Two powered thumb joints of a prosthetic hand need a flexible cover that keeps dust and splashes out. Datum: the centre of the palm's collar; x to the fingertips, y to the thumb side, z to the back.

- **Collar:** an oval, 43.8 mm along x by 40.6 mm, facing the palm side and tilted 37° toward the thumb side. A bead 0.5 mm proud runs round it.
- **Thumb neck:** 16.8 x 17.6 mm, also behind a bead. With the thumb open and at the start of its swing, 5° past straight down toward the little finger, its centre is at (10.7, −2.7, −35), and the thumb points 54° down from x.
- **Motion:** from there the thumb swings 90° toward the thumb side about an axis along x, 2.2 mm below the datum, and flexes 55° about a cross axis at x 11.5, carried 11.4 mm from that one.

The swing drive gives 0.79 N m, most of it needed for gripping. A motor lead moves inside. Skin contact, sweat. 200 a year.

The cover must follow two joints without eating the drive's torque, so its length comes from folds and little from stretch. I choose a very soft silicone, Shore A 20, with a wall of 1.2 mm at the crests and valleys. The flanks of the ribs are thinner, about 0.4 mm on the little finger's side, where the folds lie only 2 to 3 mm apart. In the rib next to the collar they come down to about 0.35 mm on that side, and to about 0.2 mm where it turns toward the fingertips. The cover will tear there first, and a mandrel 0.2 mm out of place would break through that wall, so it must be held at both ends, true to 0.05 mm. I estimate 0.12 N m at full swing, to be tested.

Six ribs lie between collar and neck, each on its own tilted oval, so the tube turns gradually from the collar's plane to the thumb's. They stand 1.6 mm high at the ends of the ovals and 2.4 mm on the two sides that the swing opens and closes, where most length is needed.

The wide end is moulded 0.3 mm a side smaller than the collar, so it sits snugly behind the bead. The narrow end is a plain cuff of the neck's own size, without grip. Both must be tied with cord behind their beads: I estimate that a full swing pulls them with 10 N, and the 1.4% of stretch at the collar presses with only about 0.1 N all round.

It is pressed between two mould halves on a mandrel. The ribs are undercut, but rubber this soft strips off over the wide end.

The part in CadQuery (millimetres):

```python
"""Bellows, drawn in place on the hand: the origin is in the wrist face, and the brief's datum lies at (30, 21.6, -14.8). The axes are the brief's."""

import math
import cadquery as cq

THUMB_ROWS = ((17, 9.6, -1, 19), (30, 9.3, 0, 18.6), (43, 9, 1, 17.8), (53, 8.6, 1.4, 16.6), (62, 7.2, 2, 14), (66.8, 4.6, 3, 11), (68.5, 1.2, 5.5, 7.5))
THUMB_SEAM = 9.5
BELLOWS_FOLDS = ((30, 21.6, -14.8, 37, 0, 22.8, 21.2), (30.2, 21.6, -19.8, 32.5, 3, 21.4, 19.6), (30.7, 21.7, -25.1, 25.5, 6, 20.5, 18.1),
                 (31.5, 21.8, -29.8, 18.5, 8, 20, 16.8), (32.3, 21.5, -34.3, 12, 10, 19.6, 15.4), (33, 21, -38.5, 5.5, 13, 19, 14.4),
                 (34.3, 20.5, -42.4, 1, 18, 17.4, 13.2))
BELLOWS_RIB = 1.6
BELLOWS_WALL = 1.2
BELLOWS_FULL = 2.5
FOLD_LAND = 0.5
ROOT_BAND = 0.9
ROOT_STEP = 0.5
MODULE = 0.7
TEETH = 28
WORM_D = 8.2
WHEEL_SEAT = 4.2
CENTRES = (MODULE * TEETH + WORM_D) / 2
YOKE_PLATE = 3
SWING_AT = (23, 21.8, -17)
SWING_DRAWN = 5
THUMB_DROP = 2 * WHEEL_SEAT + YOKE_PLATE
THUMB_AHEAD = 18.5
THUMB_OPEN = 54
FLIP = cq.Location(cq.Vector(0, 0, 0), cq.Vector(1, 0, 0), 180)
SWING = cq.Location(cq.Vector(*SWING_AT), cq.Vector(1, 0, 0), -SWING_DRAWN)
AXLE = cq.Location(cq.Vector(THUMB_AHEAD, 0, -THUMB_DROP))
THUMB_CASE = SWING * AXLE * cq.Location(cq.Vector(0, 0, 0), cq.Vector(0, 1, 0), THUMB_OPEN) * FLIP
THUMB = THUMB_CASE * cq.Location(cq.Vector(0, 0, CENTRES - THUMB_SEAM))


def oval(y0, y1, z0, z1, above=2.0, below=None, mid=None, count=24):
    """Points at even steps round a section. Fullness 2 is an ellipse, 4 nearly square."""
    mid = (z0 + z1) / 2 if mid is None else mid
    points = []
    for way, high, power in ((1, z1 - mid, above), (-1, z0 - mid, below or above)):
        turns = [k * math.pi / 240 for k in range(241)]
        radii = [(abs(math.cos(t)) ** power + abs(math.sin(t)) ** power) ** (-1 / power) for t in turns]
        fine = [((y0 + y1) / 2 + way * (y1 - y0) / 2 * r * math.cos(t), mid + high * r * math.sin(t)) for r, t in zip(radii, turns)]
        run = [0]
        for a, b in zip(fine, fine[1:]):
            run.append(run[-1] + math.dist(a, b))
        for k in range(count // 2):
            s = run[-1] * k / (count // 2)
            i = sum(r <= s for r in run) - 1
            points.append(tuple(a + (b - a) * (s - run[i]) / (run[i + 1] - run[i]) for a, b in zip(fine[i], fine[i + 1])))
    return points


def hoop(points):
    edge = cq.Edge.makeSpline(points, periodic=True, parameters=list(range(len(points) + 1)))
    return cq.Wire.assembleEdges([edge])


def fold_plane(fold):
    lean = cq.Location(cq.Vector(*fold[:3]), cq.Vector(1, 0, 0), fold[3])
    return cq.Plane(lean * cq.Location(cq.Vector(0, 0, 0), cq.Vector(0, 1, 0), -fold[4]))


def fold_hoop(fold, inset=0.0, rib=0.0, lift=0.0):
    """The outline of the bellows at a fold. Ribs stand highest on the two sides that the swing opens and closes."""
    long, wide = fold[5:]
    plane = fold_plane(fold)
    points = []
    for u, v in oval(-long, long, -wide, wide, BELLOWS_FULL, count=16):
        size = 1 + (rib * (1 + 0.5 * abs(v) / wide) - inset) / math.hypot(u, v)
        points.append(plane.toWorldCoords((u * size, v * size, lift)))
    return hoop(points[11:] + points[:11])


def side(*hoops):
    return cq.Workplane(obj=cq.Solid.makeLoft(list(hoops))).faces("not %PLANE").vals()


def bellows_skin(wall=0.0):
    x, half, z0, z1 = THUMB_ROWS[0]
    cuff_at = (THUMB * cq.Location(cq.Vector(x, 0, (z0 + z1) / 2))).toTuple()[0]
    cuff = (*cuff_at, -SWING_DRAWN, 90 - THUMB_OPEN, (z1 - z0) / 2, half)
    folds, land = (*BELLOWS_FOLDS, cuff), FOLD_LAND + wall / 2
    faces = [cq.Face.makeFromWires(fold_hoop(end, wall)) for end in (folds[0], cuff)]
    band = ROOT_BAND + wall / 3
    edge, heel, start = (fold_hoop(folds[0], wall - out, lift=-lift) for out, lift in ((0, 0), (0, band), (ROOT_STEP, band + 0.2)))
    faces += side(edge, heel) + side(heel, start)
    for a, b in zip(folds, folds[1:]):
        crest = fold_hoop([(u + v) / 2 for u, v in zip(a, b)], wall, 0 if b is cuff else BELLOWS_RIB, -ROOT_BAND / 2 if a is folds[0] else 0)
        end = fold_hoop(b, wall, lift=0 if b is cuff else land / 2)
        faces += side(start, crest, end)
        if b is not cuff:
            start = fold_hoop(b, wall, lift=-land / 2)
            faces += side(end, start)
    return cq.Workplane(obj=cq.Solid.makeSolid(cq.Shell.makeShell(faces)))


outside, inside = bellows_skin(), bellows_skin(BELLOWS_WALL)
ends = [sorted(body.faces("%PLANE").vals(), key=lambda f: f.Center().z) for body in (outside, inside)]
rims = [cq.Face.makeFromWires(a.outerWire(), [b.outerWire()]) for a, b in zip(*ends)]
walls = outside.faces("not %PLANE").vals() + inside.faces("not %PLANE").vals()
bellows = cq.Solid.makeSolid(cq.Shell.makeShell(rims + walls))

result = cq.Workplane(obj=bellows)
```
